Please design the chassis of a laptop cooling pad, 100,000 a year. Origin: centre of a 360 x 250 mm plan, z = 0 underneath.

- Perforated top, 355 x 245 mm, rear edge bulging 3 mm, front curving down from y = -97.5 on R55. Its edge stands at z = 18.5, its field lies at 21.5. A 44 x 16 mm badge is sunk in it at (132, 88), where its underside comes down to z = 20.7. Eight 10 mm tabs: x = ±90 front and rear, y = -55 and 75 at the sides.
- Five fans, 86 mm round, at (0, -50), (±103, -50), (±59, 49). Ears at z = 7, holes on a 71.5 mm square. Air enters from below.
- Two legs, 30 mm wide and 7 mm thick, pivots at (±127, 86, 9), folding forward, opening 110°. Their springy sides carry 3.6 mm pins, 2.4 mm long, and 8 mm from the pivot a bump, 1 mm proud, that holds the leg open or folded.
- Circuit board, underside z = 7, x -28 to 43, y 96 to 122; USB sockets at x = ±10, 22 mm thumbwheel at (33, 116), z 11.5 to 14.5.
- Four stick-on feet, 28 x 8 mm.
- Ten 1 mm leads from fans to board.

Loads: 50 N laptop; 100 N hand in the middle.

One ABS moulding can do all of this, with 2 mm walls and about a degree of draft. Only the port windows need a slide.

The hand load decides the ribs. The fan grilles leave a floor strip 20 mm wide across the middle, too weak alone, so two ribs, 1.5 mm at the foot and 19.5 mm high, run across there, tied to each other against buckling. More ribs and four cored posts carry the top between the fans. Open notches in the ribs and a clip hold the leads.

Each fan gets two screw bosses and two pegs, which locate it with half the screws. A collar round each grille, 1.7 mm high, guides the air into the fan.

The top stands on a ledge inside the rim, slotted for the tabs, with recesses below that keep their folded ends from the fingers. Each leg pocket has a rear wall leaning 20°, which stops the leg at 110°, and four gussets that take its upward thrust.

CAD program (build123d, mm):

```python
"""Tray."""

import math
from functools import cache
from build123d import *

WIDTH, DEPTH, CORNER, BAND, RIM, RIM_EDGE = 360, 250, 16, 5, 2.1, 0.6
TOP, RIM_TOP, WALL, DRAFT, PLAY, ROOT = 22, 21.5, 2, 1, 0.2, 0.5
SOFFIT = RIM_TOP - BAND
LEDGE = SOFFIT + WALL
CURVE_Y, CURVE_R = -97.5, 55  # the front curves down from here
SWELL, SWELL_R = 3, 170  # bulge of the rear edge, over the ports
DISH_W, DISH_D, DISH_Y, DISH_R, DISH_SLOPE, DISH_BLEND = 320, 206, 3, 12, 30, 4
BAY_W, BAY_FROM = 100, 95
RIB, FRONT_RIB_X, REAR_RIB_X, RIB_INSET, RIB_RAMP, RIB_LOW = 1.5, 51.5, 11, 8, (78, 92), 4.5
BEAM_FRONT, BEAM_REAR, TIES = -2, 4, (0, 32, 76, 102)  # two ribs across, tied to each other, carry a hand that leans on the middle
POST, POST_BORE, POSTS = 6.5, 3.5, [(FRONT_RIB_X, -60), (REAR_RIB_X, 50)]  # mirrored
BOSS = 5
BOSS_TOP = 7
BOSS_FLOOR = 1.4
PILOT = 1.7
REST = 3.5
PEG = 2.3
PEG_H = 2.5
GRILLE_RINGS, GRILLE_SPOKES, SPOKE, COLLAR = [(17, 27), (29, 39.5)], 12, 2.4, 1.7
HOOK_Y, HOOK_L, HOOK_W, HOOK_Z, HOOK_T = 80, 8, 6, 5.5, 1.5  # wire clip
WIRE, RUN_Y, RIB_NOTCH = 1, -5, 2  # the front leads run along RUN_Y, and cross the ribs in open notches
PAD_L = 28
PAD_W = 8
PAD_SEAT = 0.5
FRONT_PAD = (136, -92)
REAR_PAD = (152, 76)
MESH_INSET = 2.4
SHEET, TAB_W, TAB_FOLD, LONG_TABS, SIDE_TABS = 0.5, 10, 4, (-90, 90), (-55, 75)
BED, TAB_Z = TOP - SHEET, SOFFIT + SHEET + PLAY
BADGE_L, BADGE_W, BADGE_R, BADGE_T, BADGE_AT = 44, 16, 2.5, 0.8, (132, 88)
SEAT_SLOPE = 20
LEG_T = 7
LEG_W = 30
LEG_OPEN = 110
PIVOT = (127, 86, 9)
PIN = 3.6
PIN_L = 2.4
KNUCKLE = 3.3
BUMP_Y, BUMP, BUMP_R, POCKET_L, GUSSETS, GUSSET_PITCH = -8, 1, 1.6, 48, 4, 4.5
BUMP_X = LEG_W / 2 + BUMP - BUMP_R
ROTOR = 80
FRONT_FAN_X = 103
FRONT_FAN_Y = -50
REAR_FAN_X = 59
REAR_FAN_Y = 49
FAN_HOLES = 71.5
THROAT = ROTOR + 2.4
BOARD_TO = 122
BOARD_T = 1.6
BOARD_SCREWS, BOARD_RESTS = [(-23.5, 117.5), (39.5, 101.5)], [(-23.5, 101.5), (0, 104.5), (22.5, 119)]
USB_X = 10
USB_W = 15.2
USB_H = 8
WHEEL = 22
WHEEL_T = 3
WHEEL_AT = (33, 116)
POT_H = 2.5
STUB_GAP = 0.4
BOARD_TOP = BOSS_TOP + BOARD_T
WHEEL_Z = BOARD_TOP + POT_H + STUB_GAP
FAN_CENTRES = [(-REAR_FAN_X, REAR_FAN_Y), (-FRONT_FAN_X, FRONT_FAN_Y), (0, FRONT_FAN_Y), (FRONT_FAN_X, FRONT_FAN_Y), (REAR_FAN_X, REAR_FAN_Y)]
FAN_SCREWS = [(s * FAN_HOLES / 2, s * FAN_HOLES / 2) for s in (-1, 1)]
SCREWS = [*((x + u, y + v) for x, y in FAN_CENTRES for u, v in FAN_SCREWS), *BOARD_SCREWS]
PEGS = [(x + u, y - v) for x, y in FAN_CENTRES for u, v in FAN_SCREWS]
LEGS = [Pos(s * PIVOT[0], *PIVOT[1:]) for s in (-1, 1)]
PADS = [Pos(s * x, y) * Rot(Z=turn) for (x, y), turn in ((FRONT_PAD, 0), (REAR_PAD, 90)) for s in (-1, 1)]
TABS = [*(Rot(Z=turn) * Pos(x, MESH_INSET - DEPTH / 2) for turn in (0, 180) for x in LONG_TABS),
        *(Pos(s * (WIDTH / 2 - MESH_INSET), y) * Rot(Z=90 * s) for s in (-1, 1) for y in SIDE_TABS)]
ON_Z = (Align.CENTER, Align.CENTER, Align.MIN)


def polar(radius, angle):
    return radius * math.cos(math.radians(angle)), radius * math.sin(math.radians(angle))


def level_edges(body, z):
    return body.edges().filter_by_position(Axis.Z, z - 0.01, z + 0.01)


@cache
def outline(inset):
    """The pad in plan, so far inside the rim."""
    with BuildSketch() as plan:
        with Locations((0, DEPTH / 2 + SWELL - SWELL_R)):
            Circle(SWELL_R - inset)
        split(bisect_by=Plane.XZ, keep=Keep.BOTTOM)
        RectangleRounded(WIDTH - 2 * inset, DEPTH - 2 * inset, CORNER - inset)
        fillet([v for v in plan.vertices() if 1 < abs(v.X) < BAY_W / 2], SWELL_R + inset)
    return plan.sketch


@cache
def under(level, radius=CURVE_R):
    """All below a surface that is flat at this level and curves down at the front."""
    with BuildPart() as below:
        with BuildSketch(Plane.YZ):
            with Locations((CURVE_Y - radius, level)):
                Rectangle(2 * DEPTH, 2 * radius, align=(Align.MIN, Align.MAX))
            fillet(vertices().group_by(Axis.Y)[-1].sort_by(Axis.X)[0], radius)
        extrude(amount=WIDTH, both=True)
    return below.part


def cap(inset, level, radius, edge, taper=0):
    """The outline up to the curved top, with its edge rounded."""
    with BuildPart() as body:
        extrude(outline(inset), amount=TOP + 1, taper=taper)
        add(under(level, radius), mode=Mode.INTERSECT)
        fillet([e for e in body.edges() if e.bounding_box().min.Z > 1 and abs(e.center().Y - CURVE_Y) > 0.01], edge)
    return body.part


@cache
def dish(inset):
    """The belly of the tray and its port bay, so far inside their skin."""
    with BuildPart() as bay:
        extrude(Pos(Z=SOFFIT) * outline(inset + SOFFIT * math.tan(math.radians(DRAFT))), amount=inset - SOFFIT, taper=DRAFT)
        extrude(Pos(Z=SOFFIT) * outline(inset + SOFFIT * math.tan(math.radians(DRAFT))), amount=WALL + 1, taper=-DRAFT)
        with BuildSketch(Plane.XY.offset(inset)), Locations((0, BAY_FROM)):
            Rectangle(BAY_W - 2 * inset, DEPTH, align=(Align.CENTER, Align.MIN))
        extrude(amount=TOP, taper=-3 * DRAFT, mode=Mode.INTERSECT)
    with BuildPart() as body:
        side = inset * math.tan(math.radians(45 - DISH_SLOPE / 2))
        with BuildSketch(Plane.XY.offset(inset)), Locations((0, DISH_Y)):
            RectangleRounded(DISH_W - 2 * side, DISH_D - 2 * side, DISH_R - side)
        extrude(amount=LEDGE + 1 - inset, taper=-DISH_SLOPE)
        fillet(body.edges().group_by(Axis.Z)[0], DISH_BLEND - inset)
        add(bay.part)
    return body.part


def pocket(grow):
    """The room for a folded leg, about its pivot; the rear wall is the stop."""
    lean = math.radians(LEG_OPEN - 90)
    with BuildPart() as room:
        for z in (-PIVOT[2], LEG_T / 2 + grow):
            rear = (LEG_T / 2 + grow) / math.cos(lean) - z * math.tan(lean)
            with BuildSketch(Plane.XY.offset(z)), Locations((0, rear)):
                Rectangle(LEG_W + 2 * (PLAY + grow - z * math.tan(math.radians(DRAFT))), POCKET_L + 2 * grow - z, align=(Align.CENTER, Align.MAX))
        loft()
    return room.part


def leg_room():
    """The pocket less the gussets that take the knuckle's thrust, with a groove for each bump to hold the leg open."""
    y, z = polar(BUMP_Y, LEG_OPEN)
    with BuildPart() as room:
        with BuildSketch(Plane.YZ):
            Polygon((-2, 0.5), (-2, 4), (-9.5, 4), (-5, 0.5), align=None)
            Circle(KNUCKLE + PLAY, mode=Mode.SUBTRACT)
        gusset = extrude(amount=RIB / 2, both=True, mode=Mode.PRIVATE)
        add(pocket(0))
        with GridLocations(GUSSET_PITCH, 1, GUSSETS, 1):
            add(gusset, mode=Mode.SUBTRACT)
        with Locations((-BUMP_X, y, -PIVOT[2]), (BUMP_X, y, -PIVOT[2])):
            Cone(BUMP_R + 0.15, BUMP_R + 0.05, PIVOT[2] + z + BUMP_R, align=ON_Z)
    return room.part


def leg_notches():
    """A cradle for each pin, and a notch for each bump to hold the leg folded. They lean into the pocket, where the mould's halves shut."""
    with BuildPart() as notches:
        with BuildSketch(Plane.YZ.offset(LEG_W / 2 + PIN_L + 2 * PLAY)):
            for y, r in ((0, PIN / 2 + PLAY), (BUMP_Y, BUMP_R)):
                with Locations((y, 0)):
                    Circle(r)
                    Polygon((-r, 0), (r, 0), (r + 2 * PLAY, LEG_T), (-r - 2 * PLAY, LEG_T), align=None)
        extrude(amount=-2 * PIN_L)
        split(bisect_by=Plane.YZ.rotated((0, -4 * DRAFT, 0)).offset(LEG_W / 2))
        mirror(about=Plane.YZ)
    return notches.part


def tab_seats(length, level):
    """The room of each tab, so far inward and up to this level."""
    with BuildPart() as seats:
        with BuildSketch(), Locations(TABS), Locations((0, -2 * PLAY)):
            Rectangle(TAB_W + 2, length + 1, align=(Align.CENTER, Align.MIN))
        extrude(amount=TOP)
        add(under(level), mode=Mode.INTERSECT)
    return seats.part


def ports():
    """Windows for the sockets and the thumbwheel."""
    with BuildPart() as windows:
        with BuildSketch(Plane.XZ.offset(-BOARD_TO + WALL)):
            with Locations([(s * USB_X, BOARD_TOP + USB_H / 2 - 2 * PLAY) for s in (-1, 1)]):
                RectangleRounded(USB_W, USB_H, ROOT)
            with Locations((WHEEL_AT[0], WHEEL_Z + WHEEL_T / 2)):
                RectangleRounded(WHEEL - 2, WHEEL_T + 1, ROOT)
        extrude(amount=-WHEEL)
    return windows.part


def clip_window():
    """The opening under the wire clip."""
    with BuildPart() as window:
        with BuildSketch(Plane.XY.offset(HOOK_Z)), Locations((PLAY, HOOK_Y)):
            Rectangle(HOOK_L + 2 * PLAY, HOOK_W + 2 * PLAY)
        extrude(amount=-HOOK_Z - 1, taper=-3 * DRAFT)
    return window.part


def badge_seat(depth):
    """The hollow for the badge, so far under the mesh's face."""
    grow = PLAY + depth * math.tan(math.radians(SEAT_SLOPE / 2))
    with BuildPart() as seat:
        with BuildSketch(Plane.XY.offset(TOP - BADGE_T - depth)), Locations(BADGE_AT):
            RectangleRounded(BADGE_L + 2 * grow, BADGE_W + 2 * grow, BADGE_R + grow)
        extrude(amount=2 * BADGE_T, taper=SEAT_SLOPE - 90)
    return seat.part


def fittings():
    """What stands on the floor: ribs and cored posts that carry the mesh, a collar round each grille, and the bosses."""
    floor = Plane.XY.offset(WALL)
    posts = [(s * x, y) for x, y in POSTS for s in (-1, 1)]
    with BuildPart() as body:
        Box(WIDTH, DEPTH + 4 * SWELL, WALL, align=ON_Z)
        with BuildSketch(mode=Mode.PRIVATE) as ribs:
            with Locations((0, BEAM_FRONT), (0, BEAM_REAR)):
                Rectangle(WIDTH - 2 * RIB_INSET, RIB)
            for x, start, end in ((REAR_RIB_X, BEAM_FRONT, DEPTH / 2 + SWELL), (FRONT_RIB_X, RIB_INSET - DEPTH / 2, BEAM_REAR),
                                  (PIVOT[0], BEAM_FRONT, DEPTH / 2 - RIB_INSET), *((x, BEAM_FRONT, BEAM_REAR) for x in TIES)):
                with Locations([(u, (start + end) / 2) for u in {-x, x}]):
                    Rectangle(RIB, end - start)
            fillet([v for v in vertices() if BEAM_FRONT - RIB < v.Y < BEAM_REAR + RIB and abs(v.X) < DISH_W / 2], 2 * ROOT)
        extrude(floor * Face(ribs.face().outer_wire()), amount=BED - WALL, dir=(0, 0, 1), taper=DRAFT / 2)
        extrude([floor * Face(cell) for cell in ribs.face().inner_wires()], amount=TOP, dir=(0, 0, 1), taper=-DRAFT / 2, mode=Mode.SUBTRACT)
        for plane, x, count, reach in ((Plane.XZ, 0, 6, BEAM_REAR + RIB), (Plane.YZ, RUN_Y, 2, FRONT_RIB_X + RIB)):  # each notch is as wide as its leads
            with BuildSketch(plane), Locations((x, BED)):
                RectangleRounded(count * WIRE + PLAY, 2 * RIB_NOTCH, 2 * ROOT)
            extrude(amount=reach, both=True, mode=Mode.SUBTRACT)
        with BuildSketch(Plane.YZ):  # the rear ribs slope down under the board
            Polygon((RIB_RAMP[0], TOP), (RIB_RAMP[1], RIB_LOW), (DEPTH, RIB_LOW), (DEPTH, TOP), align=None)
        extrude(amount=BAY_W / 2, both=True, mode=Mode.SUBTRACT)
        with BuildSketch(floor), Locations(posts):
            Circle(POST / 2)
        extrude(amount=BED - WALL, taper=DRAFT / 2)
        with BuildSketch(floor), Locations(FAN_CENTRES):
            Circle(THROAT / 2 + RIB)
            Circle(THROAT / 2, mode=Mode.SUBTRACT)
        extrude(amount=COLLAR)
        # each fan stands on two screws and two pegs, the board on two screws and three rests
        with BuildSketch(floor):
            with Locations(SCREWS):
                Circle(BOSS / 2)
            with Locations(*PEGS, *BOARD_RESTS):
                Circle(REST / 2)
        extrude(amount=BOSS_TOP - WALL, taper=DRAFT)
        fillet(level_edges(body, WALL), ROOT)
        with BuildSketch(Plane.XY.offset(BOSS_TOP)), Locations(PEGS):
            Circle(PEG / 2)
        extrude(amount=PEG_H, taper=2 * DRAFT)
        with BuildSketch(floor), Locations(posts):
            Circle(POST_BORE / 2)
        extrude(amount=TOP, taper=-DRAFT / 2, mode=Mode.SUBTRACT)
        add(under(BED, CURVE_R - 10) - badge_seat(SHEET + PLAY), mode=Mode.INTERSECT)
        add(under(SOFFIT + WALL / 2) - dish(WALL / 2), mode=Mode.SUBTRACT)
    return body.part


with BuildSketch() as grille:
    for inner, outer in reversed(GRILLE_RINGS):
        Circle(outer)
        Circle(inner, mode=Mode.SUBTRACT)
    with PolarLocations(ROTOR / 4, GRILLE_SPOKES):
        Rectangle(ROTOR / 2, SPOKE, mode=Mode.SUBTRACT)
    fillet(grille.vertices(), 2 * ROOT)
with BuildPart() as tray:
    # rim, ledge and belly
    add(cap(0, RIM_TOP, CURVE_R, RIM_EDGE, DRAFT))
    add(under(SOFFIT), mode=Mode.SUBTRACT)
    add(dish(0) & under(LEDGE))
    add(extrude(outline(RIM), amount=TOP, taper=-DRAFT / 2, mode=Mode.PRIVATE) - under(LEDGE), mode=Mode.SUBTRACT)
    add(dish(WALL), mode=Mode.SUBTRACT)
    add(ports(), mode=Mode.SUBTRACT)
    # a slot for each tab, and a recess that keeps its folded end from the fingers
    add([tab_seats(SHEET, TOP), tab_seats(TAB_FOLD, TAB_Z)], mode=Mode.SUBTRACT)
    add(fittings())
    with Locations([(x, y, BOSS_TOP) for x, y in SCREWS]):
        Hole(PILOT / 2, BOSS_TOP - BOSS_FLOOR)
    with BuildSketch(), Locations(FAN_CENTRES):
        add(grille.sketch)
    extrude(amount=WALL, mode=Mode.SUBTRACT)
    # leg pockets
    with Locations(LEGS):
        add(pocket(WALL))
        add(leg_room(), mode=Mode.SUBTRACT)
        add(leg_notches(), mode=Mode.SUBTRACT)
    # wire clip
    with BuildSketch(Plane.XY.offset(WALL)), Locations((-WALL / 2, HOOK_Y)):
        Rectangle(HOOK_L + WALL, HOOK_W)
    extrude(amount=HOOK_Z + HOOK_T - WALL, taper=DRAFT)
    add(clip_window(), mode=Mode.SUBTRACT)
    # seats of the foot pads
    with BuildSketch(), Locations(PADS):
        SlotOverall(PAD_L + 2 * PLAY, PAD_W + 2 * PLAY)
    extrude(amount=PAD_SEAT, mode=Mode.SUBTRACT)

result = tray.part
```
